- Joins the moving parts of a robot's lift to the plate that carries the load.
- From below, on a 120 mm radius: three lifting columns, 27 mm across, at 30, 150 and 270 degrees; three 16 mm guide rods at 90, 210 and 330. All have M8 threads in their ends and need a little freedom to line up.
- From above: an 8 mm load plate, countersunk for M8 at 0, 60, 120, 180, 240 and 300 degrees on the same radius. Over the columns and rods it has 17 mm holes, which take the heads of their screws.
- A guard of 1.5 mm sheet hangs from its outer edge and moves inside a 304 mm opening with at least 5 mm of air.
- Worst load: with only the rear crates full, two columns push up with 1.7 kN each and the one at 270 degrees pulls down with 1.9 kN.
- It lands on the guide towers if a downward stroke overruns.
- 200 a year.

All twelve fixings lie on one circle, so the piece is a flat ring, laser-cut from 10 mm mild steel. The guard can be welded straight to its edge.

The outside is 289 mm. With the guard on it measures 292 mm and runs 6 mm clear of the opening. The bore is 190 mm, which puts the fixings near the middle of the ring's width and saves 2.2 kg.

The pulling column decides the thickness. It sits midway between two load-plate screws 120 mm apart, so the ring bends with 1.94 kN x 120 / 4 = 58 N m. At the column's hole the section is 40.5 x 10 mm, and the stress is 86 MPa.

Columns and rods get 9 mm holes, so they find their own places before their M8 screws are tightened. The six holes between them are threaded M8 for the load plate.

The part in build123d (millimetres):

```python
"""Carriage."""

import math
from build123d import *

Z = Vector(0, 0, 1)
STANDING = (Align.CENTER, Align.CENTER, Align.MIN)
CUT = Mode.SUBTRACT
CLEAR = {3: 3.4, 4: 4.5, 5: 5.5, 6: 6.6, 8: 9}  # ISO 273 clearance holes
LIFT_R = 120
SCREW_ANGLES = (270, 30, 150)
GUIDE_ANGLES = (330, 90, 210)
CARRIAGE_T = 10
CARRIAGE_D = 289
CARRIAGE_BORE = 190


def polar(r, angle, z=0):
    return Vector(r * math.cos(math.radians(angle)), r * math.sin(math.radians(angle)), z)


def at(point, way=Z, across=None):
    """A place whose z axis points along way."""
    return Location(Plane(origin=point, x_dir=across, z_dir=way))


def boss(start, way, d, length, mode=Mode.ADD):
    with Locations(at(start, way)):
        Cylinder(d / 2, length, align=STANDING, mode=mode)


def drill(start, way, d, depth):
    boss(start, way, d, depth, CUT)


with BuildPart() as piece:
    Cylinder(CARRIAGE_D / 2, CARRIAGE_T, align=STANDING)
    Hole(CARRIAGE_BORE / 2)
    for a in SCREW_ANGLES + GUIDE_ANGLES:
        drill(polar(LIFT_R, a), Z, CLEAR[8], CARRIAGE_T)  # rods and columns find their places before they are tightened
    with PolarLocations(LIFT_R, 6):
        Hole(4)

result = piece.part
```
